- The keys of a speaker unit on a medical cart: pressed by gloved fingers, wiped with disinfectant.
- Datum: middle of the keypad on the inner face of the unit's plastic wall; the wall is 2.5 mm thick in front of it, sunk 0.6 mm round the keys.
- Twelve openings of 16.8 x 13.8 mm, corner radius 3.4, at x = -82, -22, 23, 61 and 80 with y = ±8.5, and at (0, 0) and (42, 0). One round opening of 32.8 mm at (-51, 0), over four switches.
- The circuit board lies 6.8 mm behind the datum; its switches stand 5 mm high.
- Screw bosses 6 mm across stand at y = ±27.
- 300 a year.

One sheet of silicone can be all thirteen keys and also close the openings behind them, so liquid on the keypad meets a continuous web. It is pressed in a simple two-part mould; the keys on one side and a single hollow on the other leave it without slides.

Key faces are 16 x 13 mm and the round one 32 mm, 0.4 mm clear of the openings all round. They rise 3.5 mm from the web, so they stand 1 mm proud of the unit's face and can be felt through a glove.

The web is 1.5 mm thick. Behind it is a hollow 5.6 mm deep, which the board's screws squeeze to 5.3 mm; that leaves 0.3 mm over the switches, so no key is pressed at rest. A rim 2 mm wide stands on the board and holds the mat against the wall without glue. Web and rim together are 7.1 mm, 0.3 mm more than the room between wall and board. At just 6.8 mm nothing would squeeze them, and liquid that passes the keys could creep round the mat's edge to the board. At 188 x 42 mm the mat passes the screw bosses with 3 mm to spare.

The model, in CadQuery:

```python
"""Key mat."""

import cadquery as cq

POD_WALL = 2.5
KEYPAD = (186, 36)
KEY = (16, 13)
NAV_X = -51
NAV_D = 32
KEYS = [(x, y) for x in (-82, -22, 23, 61, 80) for y in (-8.5, 8.5)] + [(0, 0), (42, 0)]
KEY_WEB, KEY_GAP = 1.5, 5.3
KEY_SQUEEZE = 0.3  # the rim is this much higher than its room, and the board's screws squeeze it

mat = (
    cq.Workplane("XY")
    .rect(KEYPAD[0] + 2, KEYPAD[1] + 6)
    .extrude(-KEY_WEB - KEY_GAP - KEY_SQUEEZE)
    .edges("|Z")
    .fillet(3)
)
room = (
    cq.Workplane("XY")
    .workplane(offset=-KEY_WEB)  # its rim stands on the board
    .rect(KEYPAD[0] - 2, KEYPAD[1] + 2)
    .extrude(-KEY_GAP - KEY_SQUEEZE)
    .edges("|Z")
    .fillet(1)
)
keys = (
    cq.Workplane("XY")
    .pushPoints(KEYS)
    .rect(*KEY)
    .extrude(POD_WALL + 1)
    .edges("|Z")
    .fillet(3)
)
nav = cq.Workplane("XY").center(NAV_X, 0).circle(NAV_D / 2).extrude(POD_WALL + 1)

result = mat.cut(room).union(keys).union(nav)
```
